- Inner frame of a desktop voice assistant: joins both shells and carries the insides. It must survive falls.
- Datum (mm): x from middle, y back from face, z up from the body's foot.
- Front shell bosses Ø4.4, tips y 11: x ±31, z 98.2; x ±33.5, z 32.
- Rear shell seats: (±26, 55.5, 94.5) and its floor at (±24.5, 47.2, 4.5), which rises 5° to the back. An ear pull of 70 N arrives here.
- Both shells' side walls: inside x ±40.
- Control housings: seat y 24; screws x ±24.7, pegs Ø2 x ±20.3, all z 72.5±11.8.
- Speaker box: back y 34.5; grommets, bore 4, at x ±33.4, z 18 and x 0, z 51.1.
- Cell behind it: 61.5×42×10, 55 g, centre z 34.5.
- Main board: front y 49.4; top edge z 95.5; screws x ±34.5, z 54 and 92.
- Microphone board: underside z 101.9; screws (±6, 37).
- Power board: top z 7.7; screws (±17.5, 49.4).
- Ring board: 73×56, centre z 68.5, back y 9; pushed back with 100 N.
- 20,000 yearly.

Speaker and cell are both deep and share the lower half, while the control housings need a seat further forward. One flat plate can't serve both, so two 1.6 mm webs, fronts at y 22.4 and y 36, are joined by a step. The step leans 3° so that the mould's halves shut without rubbing.

PC-ABS is injection moulded, with one slide for the microphone shelf and one for the bosses under the cell.

On each side a 1.9 mm gusset under the step runs on as a beam between the front legs, and a cross rib ties the two. Four 3 mm props meet the ring board. If one took the whole push, it would see 100 / 7.1 mm² = 14 MPa.

The hollow legs centre on the front shell's bosses. A shelf under the cell, 0.3 mm clear of it, flares into the web with R3. Two stands end 0.3 mm above the rear shell's floor and pass the cell's weight into it in a fall.

The part in build123d (millimetres):

```python
"""Chassis. Two webs joined by a step: blocks and boards above, chamber before and cell behind the lower one"""

import math
from build123d import *

HEIGHT = 107
DEPTH = 63
LEAN = 5
SEAM = 21
WALL = 2.2
THIN = 1.6
DRAFT, FINE_DRAFT = 1, 0.6
SHUT_DRAFT = 3  # where the mould's halves shut on each other
INSIDE_R, ROOT_R = THIN / 2, THIN / 4  # in the corners between inner walls, and at the roots of ribs
PLAY = 0.1
BOSS_D, PILOT_D, PILOT_DEEP, CLEAR_D = 4.4, 1.6, 4.6, 2.2  # for 2 mm thread-forming screws
STAND_GAP = 0.3
RING_BACK = 7
CARRIER_FLANGE = 1.2
HALO_T = 0.8
SQUEEZE = 0.32  # of a foam gasket
CLOSE_X = 24.5
CLOSE_Y = 47.2
CLOSE_SUNK = 0.4
CLOSE_LONG = 8
TOP_X = 26
TOP_Z = 94.5
TOP_Y = 55.5
TOP_PILOT = 7
KNOB_Z = 72.5
KNOB_BOARD_U = 18
BLOCK_SIDE_SCREW = (11.8, 6.7)
BLOCK_PEG = (2, 1.5, 2.3)
UPPER_WEB, LOWER_WEB, CHASSIS_W, CHASSIS_R = 22.4, 36, 75, 8  # depths of the webs' front faces
CHASSIS_TOP, STEP_Z, STEP_T, SHELF_Z, SHELF, SHELF_R = 99.6, 56.9, 1.5, 11.4, (58, 52), 3  # shelf: width, rear edge
LEGS = [(s * x, z, web) for x, z, web in ((31, 98.2, UPPER_WEB), (33.5, 32, LOWER_WEB)) for s in (-1, 1)]
LEG_D, LEG_BORE, LEG_SEAT, LEG_PILOT = 7, 4.5, 11, 1
WEB_WINDOWS = [(0, 87.5, 27, 10.2), (-4, 69, 22, 18)]  # centre, width, height
POST_D, POST_CORE, POST_PILOT = 5.2, 2.5, 5.6
RIB_T, RIB_H, RIB_Z, GUSSET_X, GUSSET_T, BEAM_H = 1.3, 6, 81.2, 31.5, 1.9, 9
BUMPER_X, UPPER_BUMPER, LOWER_BUMPERS = 39.7, (84, 10), [(24, 10), (50.7, 9)]  # centre and height of tabs that take a side knock
STAND_X, STAND_W, PROP_X, PROP_ZS, PROP_D = 24.5, 5, GUSSET_X, (59, 87), 3  # stands on the floor, props behind the display
WIRE_X = 13.4
WIRE_SLOT = 5.2
BOARD_T = 1
MAIN_BOARD, MAIN_T, MAIN_HOLES, MAIN_AT = (75, 45, 3), 1.6, (69, 38), (0, 51, 73)
MIC_BOARD = (35, 29, 11)
MIC_Y = 37
MIC_SCREW_X = 6
MIC_SHELF = (24, 52)
MIC_SHELF_Z = 98.5
MIC_SLOT = 5
MIC_RIB_X = 4
MIC_GASKET_T, MIC_MESH_T, MIC_FILM_T = 2, 0.2, 0.1  # the mesh, of 500 rayl, damps the ports; the roof glides on the film
POWER_AT = (0, 43.8, 6.7)
POWER_SCREWS = [(-17.5, 5.6), (17.5, 5.6)]
CHAMBER_Z = 25.4
LID_Y = 33
MOUNTS = [(-33.4, -7.4), (33.4, -7.4), (0, 25.7)]  # grommets, from the chamber's centre
GROMMET_BORE = 4
GROMMET_F = 1.5
FRONT, BACK, UP, DOWN = Vector(0, -1, 0), Vector(0, 1, 0), Vector(0, 0, 1), Vector(0, 0, -1)
ON = (Align.CENTER, Align.CENTER, Align.MIN)
UNDER = (Align.CENTER, Align.CENTER, Align.MAX)
SIDES = (-1, 1)


def slope(angle):
    return math.tan(math.radians(angle))


def corners(w, h):
    return [(sx * w / 2, sy * h / 2) for sx in SIDES for sy in SIDES]


def facing(y, z=0, x=0):
    """The plane at depth y that looks forward, with its origin at height z."""
    return Plane(origin=(x, y, z), x_dir=(1, 0, 0), z_dir=FRONT)


def toward(at, way):
    return Location(Plane(origin=at, z_dir=way))


def underside(y):
    return (y - SEAM) * slope(LEAN)


def roof(y):
    return HEIGHT - (y - SEAM) * slope(DRAFT)


HALO_Y = RING_BACK + CARRIER_FLANGE
MOUNT_Y = LID_Y - GROMMET_F + 0.2
TOP_SEATS = [(s * TOP_X, TOP_Y + THIN, TOP_Z) for s in SIDES]
MIC_STACK = BOARD_T + MIC_GASKET_T * (1 - SQUEEZE) + MIC_MESH_T + MIC_FILM_T
MIC_AT = (0, MIC_Y, roof(MIC_Y) - WALL - MIC_STACK)
MAIN_POSTS = [(x, MAIN_AT[2] + z, UPPER_WEB if z > 0 else LOWER_WEB) for x, z in corners(*MAIN_HOLES)]
BLOCK_FIXINGS, BLOCK_PEGS = ([(s * (KNOB_BOARD_U + high), KNOB_Z + t * BLOCK_SIDE_SCREW[0]) for s in SIDES for t in SIDES] for high in (BLOCK_SIDE_SCREW[1], BLOCK_PEG[2]))


def rounded(plane, outline):
    with BuildSketch(plane) as sketch:
        RectangleRounded(*outline)
    return sketch.sketch


def bosses(tips, way, height, d=BOSS_D, mode=Mode.ADD):
    """Drafted round bosses that point along way."""
    with Locations(*[toward(tip, way) for tip in tips]):
        Cone(d / 2 + height * slope(FINE_DRAFT), d / 2, height, align=UNDER, mode=mode)


def holes(mouths, way, d, deep):
    with Locations(*[toward(mouth, way) for mouth in mouths]):
        Cylinder(d / 2, deep, align=UNDER, mode=Mode.SUBTRACT)


def pilots(mouths, way, deep=PILOT_DEEP):
    """Cored holes for thread-forming screws, drafted, with a lead-in."""
    taper = deep / 2 * slope(FINE_DRAFT)
    with Locations(*[toward(mouth, way) for mouth in mouths]):
        Cone(PILOT_D / 2 - taper, PILOT_D / 2 + taper, deep, align=UNDER, mode=Mode.SUBTRACT)
        Cone(PILOT_D / 2, CLEAR_D / 2, 0.3, align=UNDER, mode=Mode.SUBTRACT)


def edge_at(piece, spot):
    return min(piece.edges(), key=lambda edge: (edge.center() - Vector(spot)).length)


CLOSE_HEADS = [(s * CLOSE_X, CLOSE_Y, underside(CLOSE_Y) + CLOSE_SUNK) for s in SIDES]


def step_under(y):
    """Height of the underside of the step between the chassis' webs."""
    return STEP_Z - (y - UPPER_WEB) * slope(SHUT_DRAFT)


def behind_webs(share):
    """Section of all that lies behind the webs and over the step, from a share of their thickness on: 0 is their front, 1 their back."""
    upper, lower = UPPER_WEB + share * THIN, LOWER_WEB + share * THIN
    bends = [(y, step_under(y) + share * STEP_T) for y in (upper, lower)]
    with BuildSketch(Plane.YZ) as section:
        Polygon((upper, 2 * HEIGHT), *bends, (lower, -HEIGHT), (2 * DEPTH, -HEIGHT), (2 * DEPTH, 2 * HEIGHT), align=None)
        for bend, radius in zip(bends, (INSIDE_R + (1 - share) * THIN, INSIDE_R + share * THIN)):
            fillet(section.vertices().sort_by_distance(bend)[0], radius)
    return section.sketch


CLOSE_BOSSES = [(s * CLOSE_X, CLOSE_Y, underside(CLOSE_Y) + WALL) for s in SIDES]
POWER_BOSSES = [(x, POWER_AT[1] + y, POWER_AT[2] + BOARD_T) for x, y in POWER_SCREWS]
MIC_BOSSES = [(s * MIC_SCREW_X, MIC_AT[1], MIC_AT[2]) for s in SIDES]
MOUNT_POSTS = [(x, MOUNT_Y, CHAMBER_Z + z) for x, z in MOUNTS]
MAIN_SEAT, MAIN_TOP = MAIN_AT[1] - MAIN_T, MAIN_AT[2] + MAIN_BOARD[1] / 2
POSTS = [(x, MAIN_SEAT, z, web, POST_PILOT) for x, z, web in MAIN_POSTS] + [(x, TOP_Y, z, UPPER_WEB, TOP_PILOT) for x, _, z in TOP_SEATS]  # tip, web, pilot's depth


def mic_shelf_section():
    """The shelf under the microphone board."""
    root, tip = UPPER_WEB + THIN, MIC_SHELF[1]
    with BuildSketch(Plane.YZ) as section:
        Polygon((root, MIC_SHELF_Z), (root, MIC_SHELF_Z - THIN - 0.3), (tip, MIC_SHELF_Z - THIN), (tip, MIC_SHELF_Z), align=None)
    return section.sketch


upper_back, lower_back = UPPER_WEB + THIN, LOWER_WEB + THIN
with BuildPart() as chassis:
    extrude(behind_webs(0) - behind_webs(1), CHASSIS_W, both=True)
    with BuildSketch(facing(UPPER_WEB, CHASSIS_TOP)):
        RectangleRounded(CHASSIS_W, HEIGHT, CHASSIS_R, align=(Align.CENTER, Align.MAX))
    extrude(amount=UPPER_WEB - DEPTH, taper=2 * DRAFT, mode=Mode.INTERSECT)
    split(bisect_by=Plane.XY.offset(SHELF_Z))
    for web, bumpers in ((UPPER_WEB, [UPPER_BUMPER]), (LOWER_WEB, LOWER_BUMPERS)):
        for z, high in bumpers:
            extrude(rounded(facing(web, z), (2 * BUMPER_X, high, 1)), -THIN)
    with BuildPart():
        with BuildSketch(facing(LOWER_WEB, LEGS[-1][1])):  # each side, a gusset under the step runs on as a beam from leg to leg
            with Locations(*[(s * GUSSET_X, 0) for s in SIDES]):
                Rectangle(GUSSET_T, LEGS[0][1] - LEGS[-1][1], align=(Align.CENTER, Align.MIN))
        extrude(amount=LOWER_WEB - UPPER_WEB + BEAM_H, taper=FINE_DRAFT)
        with BuildSketch(facing(UPPER_WEB + ROOT_R, RIB_Z)):  # cross rib from beam to beam
            Rectangle(2 * GUSSET_X, RIB_T + 0.1)
        extrude(amount=RIB_H + ROOT_R, taper=FINE_DRAFT)
        extrude(behind_webs(0.5), CHASSIS_W, both=True, mode=Mode.SUBTRACT)
    fillet(chassis.edges(Select.NEW), ROOT_R)
    with BuildSketch(facing(upper_back)):
        with Locations((0, MIC_SHELF_Z)):
            Rectangle(MIC_BOARD[0] + 2, CHASSIS_R, align=(Align.CENTER, Align.MIN))
        for x, z, w, h in WEB_WINDOWS:
            with Locations((x, z)):
                RectangleRounded(w, h, 2)
        with Locations(*BLOCK_FIXINGS):
            Circle(CLEAR_D / 2)
        with Locations(*BLOCK_PEGS):
            Circle((BLOCK_PEG[0] + PLAY) / 2)
    extrude(amount=THIN, mode=Mode.SUBTRACT)
    for s in SIDES:  # stands, which take the cell's weight in a fall
        for z, w, t in ((SHELF_Z, STAND_W + 1, THIN), (underside(lower_back) + WALL + STAND_GAP, STAND_W, THIN - 0.15)):
            with BuildSketch(Plane(origin=(s * STAND_X, LOWER_WEB, z))):
                Rectangle(w, t, align=(Align.CENTER, Align.MIN))
        loft()
    bosses([(s * PROP_X, HALO_Y + HALO_T, z) for s in SIDES for z in PROP_ZS], FRONT, upper_back - HALO_Y - HALO_T, PROP_D)
    with BuildSketch(facing(upper_back, step_under(upper_back) + STEP_T / 4, WIRE_X)):  # way for the speaker's wires
        Rectangle(WIRE_SLOT, STEP_T + 2 * THIN)
    extrude(amount=upper_back - lower_back, taper=-DRAFT, mode=Mode.SUBTRACT)

    with BuildPart():  # the shelf under the cell, rounded into the web on top and at both ends
        root, top = LOWER_WEB + THIN / 2, SHELF_Z + THIN + 0.2
        lean = (SHELF[1] - lower_back) * slope(DRAFT)
        with BuildSketch(Plane.YZ) as section:
            Polygon((root, SHELF_Z), (SHELF[1], SHELF_Z), (SHELF[1], top - lean), (lower_back, top), (lower_back, top + THIN), (root, top + THIN), align=None)
            fillet(section.vertices().sort_by_distance((lower_back, top))[0], INSIDE_R)
        extrude(amount=CHASSIS_W, both=True)
        with BuildSketch(Plane.XY.offset(SHELF_Z)) as plan:
            with Locations((0, lower_back)):
                Trapezoid(SHELF[0], SHELF[1] - lower_back, 90 - DRAFT, align=(Align.CENTER, Align.MIN))
                Rectangle(SHELF[0] + 3 * SHELF_R, THIN, align=(Align.CENTER, Align.MAX))
            fillet([plan.vertices().sort_by_distance((s * SHELF[0] / 2, lower_back))[0] for s in SIDES], SHELF_R)
        extrude(amount=3 * THIN, mode=Mode.INTERSECT)
    bosses(POWER_BOSSES, DOWN, SHELF_Z + 1 - POWER_BOSSES[0][2])
    bosses([(x, y, z - 1) for x, y, z in CLOSE_BOSSES], DOWN, SHELF_Z + 2 - CLOSE_BOSSES[0][2])
    with Locations(*[Pos(tip) * Rot(LEAN, 0, 0) for tip in CLOSE_BOSSES]):  # these two stand on the rear shell's floor, which rises by LEAN to the back
        Cylinder(BOSS_D, 2, align=UNDER, mode=Mode.SUBTRACT)
    pilots(POWER_BOSSES, DOWN)
    holes(CLOSE_HEADS, DOWN, PILOT_D, CLOSE_LONG + 0.6)

    extrude(mic_shelf_section(), MIC_SHELF[0] / 2, both=True)
    fillet(edge_at(chassis, (0, upper_back, MIC_SHELF_Z - THIN)), INSIDE_R)
    with Locations(*[Pos(s * MIC_SHELF[0] / 2, upper_back, MIC_SHELF_Z) * Rot(0, 0, s * DRAFT) * Pos(s, 0, 0) for s in SIDES]):
        Box(2, MIC_SHELF[1] - UPPER_WEB, 4 * THIN, align=(Align.CENTER, Align.MIN, Align.CENTER), mode=Mode.SUBTRACT)
    with BuildSketch(facing(MIC_AT[1] - 6, MIC_SHELF_Z)):  # way for its plug
        Rectangle(MIC_SLOT, 5)
    extrude(amount=-MIC_BOARD[1], taper=-DRAFT, mode=Mode.SUBTRACT)
    for s in SIDES:  # two ribs, with a lead-in, rest on the main board's top edge; the leads pass between and beside them
        for y, t, z in ((upper_back, RIB_T + 0.1, MAIN_TOP - 0.3), (MAIN_AT[1] - MAIN_T / 2, RIB_T - 0.3, MAIN_TOP), (MIC_SHELF[1], RIB_T - 0.35, MAIN_TOP + 0.6)):
            with BuildSketch(facing(y, z, s * MIC_RIB_X)):
                Rectangle(t, MIC_SHELF_Z - THIN / 2 - z, align=(Align.CENTER, Align.MIN))
        loft(ruled=True)
    bosses(MIC_BOSSES, UP, MIC_AT[2] - MIC_SHELF_Z)
    pilots(MIC_BOSSES, UP, PILOT_DEEP + 1)

    for x, z, web in LEGS:  # hollow legs, each centred on a boss of the front shell
        long = web - LEG_SEAT + LEG_PILOT
        bosses([(x, LEG_SEAT - LEG_PILOT, z)], FRONT, long, LEG_D)
        with Locations(toward((x, web, z), BACK)):
            Cylinder(LEG_D / 2 + long * slope(FINE_DRAFT), THIN, align=ON)
        bosses([(x, LEG_SEAT + THIN, z)], FRONT, long, LEG_BORE, Mode.SUBTRACT)
        holes([(x, LEG_SEAT, z)], BACK, BOSS_D + 2 * PLAY, LEG_PILOT)
        holes([(x, LEG_SEAT, z)], FRONT, CLEAR_D, THIN)
    for x, z, web in MAIN_POSTS:
        if web == UPPER_WEB:  # a rib behind the web, through both pedestals
            with BuildSketch(facing(upper_back - ROOT_R, z, x - math.copysign(9, x))):
                Rectangle(18, RIB_T)
            extrude(amount=-RIB_H - ROOT_R, taper=FINE_DRAFT)
            fillet(chassis.edges(Select.NEW), ROOT_R)
    for x, y, z, web, pilot in POSTS:  # for the main board and the rear shell, cored from the front
        bosses([(x, y, z)], BACK, y - LOWER_WEB - THIN / 2, POST_D)
        if web == UPPER_WEB:  # on a hollow pedestal
            bosses([(x, lower_back, z)], BACK, lower_back - web, LEG_D)
            bosses([(x, LOWER_WEB, z)], BACK, LOWER_WEB - web + BEAM_H, LEG_BORE - 0.2, Mode.SUBTRACT)
        bosses([(x, y - pilot - THIN, z)], BACK, y - pilot - THIN - LOWER_WEB, POST_CORE, Mode.SUBTRACT)
        pilots([(x, y, z)], BACK, pilot)
    chamfer([face.outer_wire().edge() for face in chassis.faces().filter_by(Axis.Y).filter_by_position(Axis.Y, TOP_Y - 0.01, TOP_Y + 0.01)], 0.4)
    bosses(MOUNT_POSTS, FRONT, LOWER_WEB - MOUNT_Y, GROMMET_BORE - 0.05)
    pilots(MOUNT_POSTS, FRONT)

result = chassis.part
```
